The face sheet carries the legends of a control panel and keeps water off its lamps. It lies in a recess 156 mm high and 200 mm wide, R3, 0.5 mm deep. Datum: the recess's centre, x down, y right.

- At the upper edge a badge needs a notch: half-width 44 at the edge, 39.5 at x -68.5; inner corners R7, outer R3.
- Key holes in the frame, 15 mm: x 24.5/54.5 with y 19.2/49.2/79.2, and (-30, 67.6). 13.6 mm: x 29/50.7, y -48.6.
- Four arrow holes surround (-30, 67.6), from radius 12.5 to 22. Their outer arc is R15; neighbours are 4.8 apart.
- Screen opening 56 x 97, R1, at (-30, -14).
- Eleven lamps shine forward between these openings.

Fingers, cleaning cloths and splashes reach it, from -20 to 60 °C. Yearly need: 10,000.

Polycarbonate film can be printed from behind, so fingers and cloths never touch the ink. I use 0.5 mm self-adhesive film, which lies flush in its recess.

The outline keeps 0.3 mm from the recess wall all round, so the sheet drops in without buckling. Key openings are 0.4 mm larger all round than the frame's holes. The frame then guides each key, and a sheet misplaced by up to 0.4 mm does not catch it. The recess lets the sheet shift by 0.3 mm: with openings only 0.2 mm larger, its edge could stand 0.1 mm inside a frame hole, where the key would rub on it.

There are fourteen openings: thirteen for keys and one for the screen. Over the lamps the film stays whole, and translucent fields in the print let the light through. That saves eleven seals.

One stroke of a steel-rule die cuts the outline and all openings. The narrowest bridge, between two arrow openings, is 4.0 mm wide, and the arrows' corners are rounded so that the rule can be bent to them.

The part in build123d (millimetres):

```python
"""Face sheet. Clear film, printed from behind. It is unbroken over the lamps, which shine through translucent fields of the print."""

from build123d import *

SHEET_T = 0.5
PLAY = 0.3
FACE = (156, 200)
FACE_R = 3
NOTCH_X, NOTCH_HALF, NOTCH_MOUTH, NOTCH_R = -68.5, 39.5, 44, 7
SCREEN_AT = (-30, -14)
SCREEN = (56, 97)
SCREEN_R = 1
KEY_D = 15
BREAKER_D = 13.6
KEY_ROWS, KEY_COLUMNS, BREAKER_ROWS, BREAKER_Y = (24.5, 54.5), (19.2, 49.2, 79.2), (29, 50.7), -48.6
NAV_AT, NAV_IN, NAV_OUT, NAV_ARC, NAV_GAP = (SCREEN_AT[0], 67.6), 12.5, 22, 15, 4.8
NAV_R = (NAV_IN + NAV_OUT) / 2
MATS = {  # name: middle, size, corner radius
    "Command": ((sum(KEY_ROWS) / 2, KEY_COLUMNS[1]), (53, 86), 5),
    "Breaker": ((sum(BREAKER_ROWS) / 2, BREAKER_Y), (48, 36), 12),
    "Navigation": (NAV_AT, (61, 53), 3),
}
KEYS = {  # name: mat, diameter (0 for an arrow), x, y, turn
    "start": ("Command", KEY_D, KEY_ROWS[0], KEY_COLUMNS[2], 0),
    "stop": ("Command", KEY_D, KEY_ROWS[1], KEY_COLUMNS[2], 0),
    "manual": ("Command", KEY_D, KEY_ROWS[0], KEY_COLUMNS[1], 0),
    "auto": ("Command", KEY_D, KEY_ROWS[1], KEY_COLUMNS[1], 0),
    "test": ("Command", KEY_D, KEY_ROWS[0], KEY_COLUMNS[0], 0),
    "mute": ("Command", KEY_D, KEY_ROWS[1], KEY_COLUMNS[0], 0),
    "generator": ("Breaker", BREAKER_D, BREAKER_ROWS[0], BREAKER_Y, 0),
    "mains": ("Breaker", BREAKER_D, BREAKER_ROWS[1], BREAKER_Y, 0),
    "confirm": ("Navigation", KEY_D, *NAV_AT, 0),
    "down": ("Navigation", 0, NAV_AT[0] + NAV_R, NAV_AT[1], 0),
    "right": ("Navigation", 0, NAV_AT[0], NAV_AT[1] + NAV_R, 90),
    "up": ("Navigation", 0, NAV_AT[0] - NAV_R, NAV_AT[1], 180),
    "left": ("Navigation", 0, NAV_AT[0], NAV_AT[1] - NAV_R, 270),
}


def face_outline(grow=0.0):
    """The face, notched round the badge."""
    top = -FACE[0] / 2
    with BuildSketch() as face:
        RectangleRounded(*FACE, FACE_R)
        Polygon((top, -NOTCH_MOUTH), (NOTCH_X, -NOTCH_HALF), (NOTCH_X, NOTCH_HALF), (top, NOTCH_MOUTH), align=None, mode=Mode.SUBTRACT)
        fillet(face.vertices().filter_by_position(Axis.X, NOTCH_X - 1, NOTCH_X + 1), NOTCH_R)
        fillet([v for v in face.vertices() if abs(abs(v.Y) - NOTCH_MOUTH) < 0.01], FACE_R)
        if grow:
            offset(amount=grow)
    return face.sketch


def key_outline(d, grow=0.0):
    """A key's hole about its switch: round of diameter d, or an arrow's sector for d = 0."""
    with BuildSketch() as key:
        if d:
            Circle(d / 2 + grow)
        else:
            with Locations((NAV_OUT - NAV_ARC - NAV_R, 0)):
                Circle(NAV_ARC + grow)
            with Locations(((NAV_GAP / 2 - grow) * 2 ** 0.5 - NAV_R, 0)):
                Rectangle(2 * NAV_OUT, 2 * NAV_OUT, rotation=-45, align=Align.MIN, mode=Mode.INTERSECT)
            with Locations((-NAV_R, 0)):
                Circle(NAV_IN - grow, mode=Mode.SUBTRACT)
            fillet([v for v in key.vertices() if abs(v.Y) > 1], 1.3 + grow)
    return key.sketch


def key_holes(grow=0.0, mats=MATS):
    with BuildSketch() as holes:
        for mat, d, x, y, turn in KEYS.values():
            if mat in mats:
                add(key_outline(d, grow).moved(Location((x, y), turn)))
    return holes.sketch


with BuildPart() as sheet:
    with BuildSketch():
        add(face_outline(-PLAY))
        add(key_holes(0.4), mode=Mode.SUBTRACT)  # more than PLAY, so that a shifted sheet keeps clear of the keys
        with Locations(SCREEN_AT):
            RectangleRounded(*SCREEN, SCREEN_R, mode=Mode.SUBTRACT)
    extrude(amount=SHEET_T)

result = sheet.part
```
